Please design the piece at the heart of a boom's wrist. Behind it hang the parts that tilt; in front of it sits a bought rotary actuator that swings the tool.

Datum is the tilt pin's centre, y across, z up. Everything behind ends on one plane, 100 mm ahead of the pin: two 30 mm cheeks, at y 50 to 80 on each side and z −140 to 130, and a 30 mm lever at y = 0, z −245 to −80. The actuator's foot is 280 mm wide and 190 mm high, centred at z = 40. It is held by four M20 × 45 bolts at y ±112, z −30 and 110, through 22 mm of foot.

A cylinder pushes the lever forward with 165 kN at z −220. The tool brings 9.5 kN m of nodding and 10 kN m of swinging moment. 24 a year.

One plate has to join three welded pieces and carry a bolted foot, so it is a flat S355 cutting, 50 mm thick. The bolts reach 45 − 22 = 23 mm into it, which makes tapped holes possible without nuts behind the plate.

Nodding loads two bolts with 9.5 kN m / 0.14 m / 2 = 34 kN each, and swinging adds 10 / 0.224 / 2 = 22 kN. The worst bolt sees 56 kN, or 230 MPa on an M20's 245 mm².

The cylinder's push passes from the lever to the cheeks by bending the plate between them, where they overlap by only 60 mm in height. This sets the plate's thickness. The push acts 110 mm below the middle of the overlap, which makes 165 kN × 0.11 m = 18 kN m; on a plate 250 mm wide and 25 mm thick, with a section modulus of 26 000 mm³, that would be 700 MPa, twice the yield of S355. At 50 mm the modulus is 104 000 mm³ and the stress 175 MPa, about half the yield. The actuator's foot then sits 150 mm ahead of the tilt pin, 25 mm further than on the thinner plate. That place still has to be load-tested.

The upper part is 290 mm wide and ends at z = 150, so the actuator's foot rests on it fully. Downward it follows the lever to z −245, where it is 100 mm wide, because only the lever needs backing there. At the cheeks' lower ends it is still over 210 mm wide and covers both.

The outline is cut in one go and its edges are broken, as hoses pass close by.

CAD program (build123d, mm):

```python
"""Knuckle face, drawn flat: x is the brief's y, y is its z, and z = 0 is the middle of the plate, 125 mm ahead of the tilt pin."""

import re
from functools import cache
from math import acos, degrees, pi
from build123d import *

LEAD_IN = 1
EDGE_BREAK = 0.5  # on cut edges that hands and hoses meet
CLEAR = {3: 3.4, 4: 4.5, 6: 7, 8: 9, 10: 11, 12: 14, 16: 18, 20: 22, 24: 26}
KNUCKLE_PLATE = 50  # bends between lever and cheeks under the cylinder's push
SWING_AT = (265, 0, 40)
ACTUATOR_FEET = (224, 140)
S355 = "structural steel S355"
WHITE = "#dcdccb paint"


def outline(corners):
    """A face inside corners, anticlockwise: (x, y) is sharp, (x, y, r) goes round that point at radius r."""
    rings = [(Vector(c[0], c[1]), c[2] if len(c) > 2 else 0) for c in corners]
    sides = []
    for (a, ra), (b, rb) in zip(rings, rings[1:] + rings[:1]):
        out = (b - a).normalized().rotate(Axis.Z, -degrees(acos((ra - rb) / (b - a).length)))
        sides.append((a + out * ra, b + out * rb))
    with BuildSketch(mode=Mode.PRIVATE) as sketch:
        with BuildLine():
            for (start, end), (following, _) in zip(sides, sides[1:] + sides[:1]):
                Line(start, end)
                if (following - end).length > 0.001:
                    TangentArc(end, following, tangent=end - start)
        make_face()
    return sketch.sketch


def grid(dx, dy, x=0, y=0):
    """The corners of a bolt pattern."""
    return sorted({(x + i * dx / 2, y + j * dy / 2) for i in (-1, 1) for j in (-1, 1)})


def sized(points, d):
    return [(x, y, d) for x, y in points]


def plate(thickness, corners, holes=(), seats=(), windows=()):
    """A flat piece about z = 0. holes and seats are (x, y, d); seats are bored and have a lead-in on top."""
    rim, openings = outline(corners), [outline(w) for w in windows]
    with BuildPart() as part:
        with BuildSketch(Plane.XY.offset(-thickness / 2)):
            add(rim)
            for opening in openings:
                add(opening, mode=Mode.SUBTRACT)
            for x, y, d in holes:
                with Locations((x, y)):
                    Circle(d / 2, mode=Mode.SUBTRACT)
        extrude(amount=thickness)
        for x, y, d in seats:
            with Locations((x, y, thickness / 2)):
                CounterSinkHole(d / 2, d / 2 + LEAD_IN, counter_sink_angle=90)
    return part.part


def end_faces(part, axis):
    faces = part.faces().filter_by(axis).sort_by(axis)
    return [faces[0], faces[-1]]


def openings_of(faces):
    """The rims of all openings that are larger than a bolt's hole."""
    return [rim for face in faces for rim in face.inner_wires() if round(rim.length / pi) > CLEAR[24]]


def broken(blank, axis=Axis.Z, openings=True):
    """A plate with its cut edges chamfered on both faces; along x, a sawn length with both ends chamfered."""
    with BuildPart() as part:
        add(blank)
        ends = end_faces(part, axis)
        rims = [end.outer_wire() for end in ends] + openings_of(ends) * openings
        chamfer([edge for rim in rims for edge in rim.edges()], EDGE_BREAK)
    return part.part


PIECES = {}


def listed(function, entry):
    name = re.sub(r" m(?=\d)", " M", function.__name__[5:].replace("_", " ").capitalize())
    PIECES[name] = entry
    return cache(function)


def made(material=S355, finish=WHITE):
    """Lists a piece that the shop makes, under its function's name."""
    return lambda function: listed(function, {"folder": function.__name__[5:], "material": material, "finish": finish})


@made()
def make_knuckle_face():
    return broken(plate(KNUCKLE_PLATE, [(-50, -245), (50, -245), (140, -80, 5), (140, 145, 5), (-140, 145, 5), (-140, -80, 5)], sized(grid(*ACTUATOR_FEET, 0, SWING_AT[2]), 20)))


result = make_knuckle_face()
```
